A cap for the top of a faucet knob. It hides the knob's screw and must come off again for service. Heights are from the floor of the knob's recess.

- Recess: 25 mm across, 1 mm deep, with a 10.5 mm screw well in its middle.
- Two opposite windows go through the 4.5 mm floor, each 6 mm wide and reaching from 9.0 to 11.2 mm off the axis. They narrow by about 0.1 mm a side towards the bottom. Below them is free space.
- A notch in the recess's edge, 45 degrees from one window, lets a blade in under the rim.
- Wet fingers, cleaners, 71 °C at most.
- 100,000 a year.

Snap hooks need no tool to fit and nothing that shows, so the button is one ABS moulding: a 24 mm disc with a low dome and two hooks underneath. Two slides in the mould form the barbs.

The disc is 1.5 mm thick at its rim, so it stands just proud of the recess.

Each hook is 5 mm wide and 1.1 mm thick, and passes through its window to catch below the floor. The barb reaches 11.5 mm off the axis and the window's lower edge is at 11.1, so it holds by 0.4 mm. Bending in by that much over 5 mm strains the root by 1.5 x 1.1 x 0.4 / 25 = 2.6%. That is acceptable for a cap removed a few times in its life.

The barb's back slopes at 45 degrees, so a blade in the notch pulls it free without breaking it.

The model, in CadQuery:

```python
"""Index button."""

import math

import cadquery as cq

PLAY = 0.2
BUTTON_D, BUTTON_H, BUTTON_DOME, BUTTON_EDGE, RECESS_H = 24, 1.5, 1, 0.5, 1
CROWN_H = 5.5
HOOK_X, HOOK_W, HOOK_T, HOOK_L, BARB, BARB_L = 11, 5, 1.1, CROWN_H - RECESS_H, 0.5, 2


def domed(d, h, dome, edge):
    """A disc, h high at its rounded edge, with a shallow dome."""
    r = d / 2
    dome_r = (r**2 + dome**2) / (2 * dome)
    mid = (r / 2, h + dome - dome_r + math.sqrt(dome_r**2 - (r / 2) ** 2))
    return (
        cq.Workplane("XZ")
        .moveTo(0, 0)
        .lineTo(r, 0)
        .lineTo(r, h)
        .threePointArc(mid, (0, h + dome))
        .close()
        .revolve(360, (0, 0), (0, 1))
        .edges(cq.selectors.NearestToPointSelector((0, 0, h)))
        .fillet(edge)
    )


# two snap hooks, whose 45 degree backs let go when prised
hook = (
    cq.Workplane("XZ", origin=(HOOK_X, 0, -HOOK_L))
    .polyline([(-HOOK_T, HOOK_L), (-HOOK_T, -BARB_L), (-PLAY, -BARB_L), (BARB, -BARB), (0, 0), (0, HOOK_L)])
    .close()
    .extrude(HOOK_W / 2, both=True)
)

button = domed(BUTTON_D, BUTTON_H, BUTTON_DOME, BUTTON_EDGE).union(hook).union(hook.mirror("YZ"))

result = button
```
